Between the shoe of a lamination press tool and its entry die plate goes one supporting plate, ten a year, working at 300 strokes/min in a film of stamping oil. In mm from the tool's centre, x toward the entry and y across, the die plate covers x 19.3 to 313 and y ±108; its 62 × 63 slot dies at (83,0) and (189,0) each press with 58 kN over Ø57 shoe holes and drop slugs through eight radial openings, up to 7 wide from radius 11 to 26.7, every 45° from −11.25° and +11.25°. It must also pass Ø11 slugs at (242,0), Ø5 slugs at (268.5,±22.3), Ø5 pilots at (56.5/109.5/162.5/215.5,±22.3), M8 screws at (39.5/124/212/293,±64), Ø10 dowels at (104,64) and (231,−64), Ø26 ball cages at (74.5/260,±74) and sprung collars, Ø12 at (44.5/123.5/151,±31) and Ø8.5 at (235.5/297,±22.3) and (268.5,0), and clear Ø62 bushes at (187,±122.5).

The slot dies press hardest exactly where the shoe is open, so this plate has to bridge two 57 mm holes. I make it 31 mm thick, in O1 tool steel, milled, hardened and ground. With 58 kN spread over a hole, 1.24 × 22.7 MPa × 28.5² / 31² gives 24 MPa.

One large hole under each slot die would leave the die's middle unsupported. Each slug therefore gets its own radial slot, 8 × 17 mm, about 0.5 mm wider a side than the die's opening, so that slugs find no ledge. At their inner ends the slots leave webs 2.8 mm wide out of every 10 mm. The slots also cut the hoop bending that helps a whole plate, so each web carries its eighth of the load alone, as a beam from the hole's edge. At its narrowest, 13.1 mm from the die's centre, it bends under 7250 N × 15.4 mm from the shoe less 5710 N × 8.65 mm from the die, or 62 300 N mm. That makes 6 × 62 300 / (2.8 × 31²) = 139 MPa, which hardened steel bears easily. The slots' 3.5 mm corners admit a 6 mm cutter, working to half depth from each side.

The collar holes are 1 mm over the collars, so these slide freely. Only the two dowel holes fit closely, at 10.012 mm. Round bays in the long sides clear the bushes by 3.5 mm.

CAD program (build123d, mm):

```python
"""Entry backing plate."""

from math import cos, radians, sin
from build123d import *

def pairs(xs, y):
    """Places on both sides of the strip."""
    return [(x, side * y) for x in xs for side in (-1, 1)]


PITCH = 53
PILOT_Y = 22.3
BLANK_X = -235
IDLE_X, LOCK_X, SPLIT_X, SLOT2_X, SLOT1_X, SHAFT_X = (BLANK_X + n * PITCH for n in (1, 2, 4, 6, 8, 9))
PIERCE_X = SHAFT_X + PITCH / 2
PILOTS = pairs([PIERCE_X - n * PITCH for n in range(11)], PILOT_Y)
SLOTS = 16  # half of them at each slot station
DIMPLE_R = 18
DIMPLES = [(DIMPLE_R, 0, 0), (0, DIMPLE_R, 90), (-DIMPLE_R, 0, 0), (0, -DIMPLE_R, 90)]  # x, y, angle
SPLIT_AT, LOCK_AT = ([(centre + x, y) for x, y, _ in DIMPLES] for centre in (SPLIT_X, LOCK_X))
LENGTH = 626
EDGE_BREAK = 0.5  # on the plates' lower edges and the exit plate's end notch
PLATE_W = 216
BACK_T = 31
ENTRY, EXIT = 1, -1
SEAM_X, SEAM_GAP, SEAM_CORNER = 19, 0.6, 1.5
BACK_CORNER = 4
BACK_EDGE = 1
NOTCH_W, NOTCH_DEPTH, NOTCH_R = 65, 12, 1  # where the skeleton leaves
SCREW_CLEAR = 9
SCREWS = pairs((-293, -197, -101, -1.5, 39.5, 124, 212, 293), 64)
DOWEL_D, DOWELS = 10, [(-218, 64), (-84, -64), (104, 64), (231, -64)]
SLIP = 0.012
MAIN_RELIEF_R = 34.5
MAIN_X, MAIN_Y, MAIN_SHIFT = 187, 122.5, 10  # one post is shifted, so the halves mate only one way round
MAINS = pairs([MAIN_X], MAIN_Y) + [(-MAIN_X - MAIN_SHIFT, -MAIN_Y), (-MAIN_X, MAIN_Y)]
INNERS = pairs((-251.5, -56.5, 74.5, 260), 74)
RING_OD = 78
KEY_D = 8
KEY_AT = (BLANK_X - RING_OD / 2, 0)
CHOKE_ROOM = 60
PILOT_DROP, PIERCE_DROP, SHAFT_DROP, POST_ROOM = (6, 7), (7, 8), (13, 15), (28, 30)  # passages in backing plate and shoe
SLOT_DROP = (17, 8, 3.5)
SLOT_DROP_R = 19
LIFTER_Y = 31
LIFTERS = pairs((-142, -84, -35, 44.5, 123.5, 151), LIFTER_Y)
EXIT_RAIL_X, EXIT_PIN_X = -232, 41
PINS = pairs((235.5, 297), PILOT_Y) + [(PIERCE_X, 0)] + pairs((EXIT_RAIL_X - EXIT_PIN_X, EXIT_RAIL_X + EXIT_PIN_X), 26)
LIFTER_COLLAR = 12
PIN_COLLAR = 8.5
COLLAR_ROOM = 1


def box(length, width, r):
    return [(x * length / 2, y * width / 2, r) for x, y in ((-1, -1), (1, -1), (1, 1), (-1, 1))]


def placed(corners, x, y, angle=0):
    c, s = cos(radians(angle)), sin(radians(angle))
    return [(x + u * c - v * s, y + u * s + v * c, r) for u, v, r in corners]


def outline(corners):
    with BuildSketch(mode=Mode.PRIVATE) as sketch:
        Polygon(*[corner[:2] for corner in corners], align=None)
        for x, y, r in corners:
            fillet(sketch.vertices().sort_by_distance((x, y, 0))[0], r)
    return sketch.sketch


def slot_angles(station):
    step = 360 / SLOTS
    return [(2 * n + (0.5 if station == SLOT1_X else -0.5)) * step for n in range(SLOTS // 2)]


SLOT_DROPS = [placed(placed(box(*SLOT_DROP), SLOT_DROP_R, 0), x, 0, a) for x in (SLOT1_X, SLOT2_X) for a in slot_angles(x)]
END_NOTCH = placed(box(2 * NOTCH_DEPTH, NOTCH_W, NOTCH_R), -LENGTH / 2, 0)


def on(end, places):
    """The places that lie on the entry or the exit plate."""
    return [at for at in places if (at[0] - SEAM_X) * end > 0]


def plate_outline(end, corner):
    seam, far = SEAM_X + end * SEAM_GAP / 2, end * LENGTH / 2
    with BuildSketch(mode=Mode.PRIVATE) as sketch:
        with Locations(((seam + far) / 2, 0)):
            Rectangle(abs(far - seam), PLATE_W)
        for x, size in ((far, corner), (seam, SEAM_CORNER)):
            chamfer(sketch.vertices().filter_by_position(Axis.X, x - 0.1, x + 0.1), size)
        with Locations(on(end, MAINS)):
            Circle(MAIN_RELIEF_R, mode=Mode.SUBTRACT)
    return sketch.sketch


def notch_break(corners, z, size):
    """The room of the edge break round a notch, from z up; a negative size runs down."""
    with BuildPart(mode=Mode.PRIVATE) as room:
        with BuildSketch(Plane.XY.offset(z)):
            add(outline(corners))
            offset(amount=abs(size))
        extrude(amount=size, taper=45)
    return room.part


def passages(layer):
    """Round holes for slugs, pilots and posts, as (diameter, places): layer 0 is the backing plates, 1 the shoe."""
    return [(PILOT_DROP[layer], PILOTS[2:] + SPLIT_AT), (PIERCE_DROP[layer], PILOTS[:2]),
            (SHAFT_DROP[layer], [(SHAFT_X, 0)]), (POST_ROOM[layer], INNERS)]


BACK_HOLES = passages(0) + [(LIFTER_COLLAR + COLLAR_ROOM, LIFTERS), (PIN_COLLAR + COLLAR_ROOM, PINS + LOCK_AT)]
BACK_ROOMS = [(CHOKE_ROOM, [(BLANK_X, 0)])]
BACK_FITS = [(DOWEL_D + SLIP, DOWELS), (KEY_D, [KEY_AT])]
end = ENTRY

with BuildPart() as plate:
    extrude(plate_outline(end, BACK_CORNER), BACK_T)
    chamfer(plate.edges().group_by(Axis.Z)[-1], BACK_EDGE)
    chamfer(plate.edges().group_by(Axis.Z)[0], EDGE_BREAK)
    with BuildSketch():
        add([outline(corners) for corners in (SLOT_DROPS if end == ENTRY else [END_NOTCH])])
        for d, places in BACK_HOLES + BACK_ROOMS + BACK_FITS + [(SCREW_CLEAR, SCREWS)]:
            if on(end, places):
                with Locations(on(end, places)):
                    Circle(d / 2)
    extrude(amount=BACK_T, mode=Mode.SUBTRACT)
    if end == EXIT:
        add([notch_break(END_NOTCH, 0, EDGE_BREAK), notch_break(END_NOTCH, BACK_T, -EDGE_BREAK)], mode=Mode.SUBTRACT)

result = plate.part
```
